On this foot a toy robot of about 100 g stands, at times on one leg and leaning until it nearly tips over its toe, which asks about 19 N mm of the ankle. From the ankle's centre, the datum, the floor is 17.5 mm below; a sprung fork made for a 10 mm ball has jaws 6.6 mm apart when free, and both the fork and the lower leg, which reaches 10 mm back, end 2.5 mm below the datum, while the foot must tip 20° toe-up and toe-down and roll 15°. It also carries for good a coloured toe cap, 12 mm wide, 5 mm deep and 5.8 mm high, with its front 19 mm ahead at floor level and a key 6 mm wide and 1.2 mm deep behind it, and a 1.75 mm trim rod that crosses 6.2 mm below the datum; 120 are made a year.

The foot is the figure's base and carries the ankle's ball. I print it in PETG, sole down with the ball on top, so the sole is flat and the ball comes out round.

The sole is 25 mm wide and runs from 19 mm ahead of the ankle to 17 mm behind, so the ankle stands near its middle and the figure can lean either way.

The body is 9.6 mm high, which puts its top 7.9 mm below the ankle and 5.4 mm below the leg. With the toe pointed down, the leg's heel then meets the foot at about 36°, or sooner if the ankle is also rolled.

The ball stands on a 7 mm stem, with a lug 3.3 mm wide in front of it. A cross hole with 0.15 mm a side takes the glued rod, and its mouths are widened to lead it in. The toe cap is glued in a pocket, also with 0.15 mm a side, where its key centres it. The pocket's roof is a 12.3 mm bridge, and in a pocket only as high as the 5.8 mm cap, any sag makes the cap stand out below the sole. So the pocket is 6.1 mm high, which leaves 0.3 mm for the sag, and the cap is glued with foot and cap flat on a plate.

CAD program (build123d, mm):

```python
"""Foot."""

from build123d import *

GLUE = 0.15  # round a glued shank
GAP = 0.3  # how far the mouths of the rod's hole are widened, in radius
ANKLE_HEIGHT = 17.5
BALL = 10
STEM = 7
ROD_D = 1.75
ROD_DROP = 6.2
FOOT_W, FOOT_H, FOOT_BEVEL, FOOT_LIP = 25, 9.6, 2.3, 1.8
FOOT_TOE, FOOT_HEEL, FOOT_RAKE = -19, 17, 5
TOE_W, TOE_H = 12, 5.8
TOE_D = 5
TOE_ROOF = 0.3  # over the toe cap, as the pocket's roof is a bridge and may sag
LUG_W, LUG_TOP = 3.3, -0.6
LUG_FRONT, LUG_CREST = -12, -6.3
KEY_W, KEY_D = 6, 1.2  # the key behind the toe cap
UNDER = (Align.CENTER, Align.CENTER, Align.MAX)
THROUGH = 30
ADD, CUT, KEEP = Mode.ADD, Mode.SUBTRACT, Mode.INTERSECT


def outline(plane, points):
    """A polygon sketched on a plane."""
    with BuildSketch(plane) as sketch:
        with BuildLine():
            Polyline(*points, close=True)
        make_face()
    return sketch.sketch


def both_sides(half):
    """The whole of an outline that is symmetric about its second axis."""
    return [*half, *[(-u, v) for u, v in reversed(half) if u]]


def prism(plane, points, start, end, mode=ADD):
    """A polygon extruded along its plane's normal, from start to end."""
    extrude(outline(plane.offset(start), points), amount=end - start, dir=plane.z_dir, mode=mode)


def lengthwise(plane):
    """The plane through a plane's x and its normal."""
    return Plane(plane.origin, x_dir=plane.x_dir, z_dir=-plane.y_dir)


def turned(points, plane=Plane.XY, mode=ADD):
    """A half section (radius, height) revolved about a plane's normal."""
    revolve(outline(lengthwise(plane), points), Axis(plane.origin, plane.z_dir), mode=mode)


SOLE, INSTEP = -ANKLE_HEIGHT, FOOT_H - ANKLE_HEIGHT


def toe_outline(play):
    """The toe cap in plan, with the key behind it."""
    back = FOOT_TOE + TOE_D
    return both_sides([(TOE_W / 2 + play, FOOT_TOE), (TOE_W / 2 + play, back), (KEY_W / 2 + play, back), (KEY_W / 2 + play, back + KEY_D + play)])


w = FOOT_W / 2
with BuildPart() as part:
    side = [(FOOT_TOE, SOLE), (FOOT_HEEL, SOLE), (FOOT_HEEL, INSTEP - FOOT_BEVEL), (FOOT_HEEL - FOOT_BEVEL, INSTEP), (FOOT_TOE + FOOT_RAKE, INSTEP), (FOOT_TOE, SOLE + FOOT_LIP)]
    prism(Plane.YZ, side, -w, w)
    prism(Plane.XZ, both_sides([(w, SOLE), (w, INSTEP - FOOT_BEVEL), (w - FOOT_BEVEL, INSTEP)]), -THROUGH, THROUGH, KEEP)
    prism(Plane.XY, toe_outline(GLUE), SOLE, SOLE + TOE_H + TOE_ROOF, CUT)
    prism(Plane.YZ, [(LUG_FRONT, INSTEP), (0, INSTEP), (0, LUG_TOP), (LUG_CREST, LUG_TOP)], -LUG_W / 2, LUG_W / 2)
    Cylinder(STEM / 2, -INSTEP, align=UNDER)
    Sphere(BALL / 2)
    r, stem = ROD_D / 2 + GLUE, STEM / 2
    turned([(0, -stem), (r + GAP, -stem), (r, GAP - stem), (r, stem - GAP), (r + GAP, stem), (0, stem)], Plane.YZ.shift_origin((0, 0, -ROD_DROP)), CUT)

result = part.part
```
